Design the front right pillar of a gantry measuring machine. It carries one end of an overhead beam, and all cables enter through it.

It stands between two plates of 420 x 560 mm, 2,345 mm apart. Loads at the top: 15 kN down, and 1.5 kN level, front to rear, under which it may sway 0.1 mm.

On the rear face, with x from the centre line (right as seen from the front) and z from the lower end:
- socket panel at x 0, z 290: M6 screws on 325 x 205; socket backs reach up to 136 mm to each side, and an earth stud sits 60 mm below the middle
- cable entry frame at x 0, z 1,990: cut-out 112 x 36, M5 screws on 130 x 32
- stop button at x -75, z 890, and air unit at x 125, z 590: each has two M5 screws 90 mm apart, upright; a 4 mm lead passes through the stop button's middle, and a 10 mm hose through the air unit's, with a 4 mm lead centred 8 mm below it
- M6 earth stud at x 25, z 130

Cables are drawn in with their plugs on. One per machine, 25 a year.

Sway sets the section. As a cantilever, a 400 x 10 square tube gives 1,500 N x 2,345³ / (3 x 210,000 x 3.9e8) = 0.08 mm, and about 0.09 mm with the hand hole near its foot. A 300 x 10 tube would give 0.19 mm. The downward load is only about 1.2 MPa at the hand hole.

Stock S355 hollow section is sawn to 2,345 mm and welded to its plates. The inside is then a free duct for cables and plugs.

The hand hole is 300 x 180 with 20 mm corners. It clears the socket backs by at least 14 mm at each side, and leaves 23 mm of steel between its corners and the panel's threads. The entry is 112 x 36 with 9 mm corners. Both are milled.

The 10 mm wall is thick enough to tap right through for M5 and M6, so no nuts are needed inside. Two 24 mm holes pass the leads and the hose.

The model, in CadQuery:

```python
"""Service pillar."""

import cadquery as cq

PLINTH_H = 525
TUBE, WALL, TUBE_R = 400, 10, 15  # square hollow section of pillars and guide beams
PLATE_T = 30
CHOCK_H = 25
BEAM_Z = 3040
SOCKET_Z = 900
SOCKET_PITCH = 50
SOCKET_COUNT = 6
HAND_HOLE = (300, 180)
HAND_HOLE_R = 20
SOCKET_PANEL_LAP = 25
ENTRY_Z = 2600
ENTRY_HOLE = (112, 36)
ENTRY_HOLE_R = 9
ENTRY_SCREWS = (130, 32)
STATION_Z, AIR_UNIT_Z, WALL_SCREWS = 1500, 1200, 90
EARTH_DROP = 160
SIDES = (-1, 1)
PILLAR_Z = PLINTH_H + PLATE_T + CHOCK_H + PLATE_T
HEAD_Z = BEAM_Z - PLATE_T - CHOCK_H - PLATE_T


def row(pitch, count, mid=0):
    return [mid + (k - (count - 1) / 2) * pitch for k in range(count)]


def corners(dx, dy, x=0, y=0):
    return [(x + a * dx / 2, y + b * dy / 2) for a in SIDES for b in SIDES]


def hollow_section(size, length):
    bore = size - 2 * WALL
    outside = cq.Workplane("XY").rect(size, size).extrude(length).edges("|Z").fillet(TUBE_R)
    inside = cq.Workplane("XY").rect(bore, bore).extrude(length).edges("|Z").fillet(TUBE_R - WALL)
    return outside.cut(inside)


# Places on the rear wall, as (x, height above the pillar's foot)
SOCKET_X = row(-SOCKET_PITCH, SOCKET_COUNT)
SOCKET_PANEL_AT, ENTRY_AT, STATION_AT, AIR_UNIT_AT, PILLAR_EARTH_AT = (
    (x, z - PILLAR_Z) for x, z in ((0, SOCKET_Z), (0, ENTRY_Z), (SOCKET_X[4], STATION_Z), (SOCKET_X[0], AIR_UNIT_Z), (SOCKET_X[2], SOCKET_Z - EARTH_DROP)))
WALL_SPOTS = [(x, z + s * WALL_SCREWS / 2) for x, z in (STATION_AT, AIR_UNIT_AT) for s in SIDES]
SOCKET_PANEL_SPOTS = corners(*[side + SOCKET_PANEL_LAP for side in HAND_HOLE], *SOCKET_PANEL_AT)
PILLAR_OPENINGS = {"hand hole": (SOCKET_PANEL_AT, HAND_HOLE, HAND_HOLE_R), "cable entry": (ENTRY_AT, ENTRY_HOLE, ENTRY_HOLE_R)}
SERVICE_PILLAR_HOLES = {5: WALL_SPOTS + corners(*ENTRY_SCREWS, *ENTRY_AT),
                        6: [PILLAR_EARTH_AT, *SOCKET_PANEL_SPOTS],
                        24: [STATION_AT, AIR_UNIT_AT]}

pillar = hollow_section(TUBE, HEAD_Z - PILLAR_Z)
rear = cq.Workplane("XZ", origin=(0, TUBE / 2, 0))  # its normal points into the wall

for middle, size, radius in PILLAR_OPENINGS.values():
    opening = rear.pushPoints([middle]).rect(*size).extrude(WALL).edges("|Y").fillet(radius)
    pillar = pillar.cut(opening)

for d, spots in SERVICE_PILLAR_HOLES.items():
    pillar = pillar.cut(rear.pushPoints(spots).circle(d / 2).extrude(WALL))

result = pillar
```
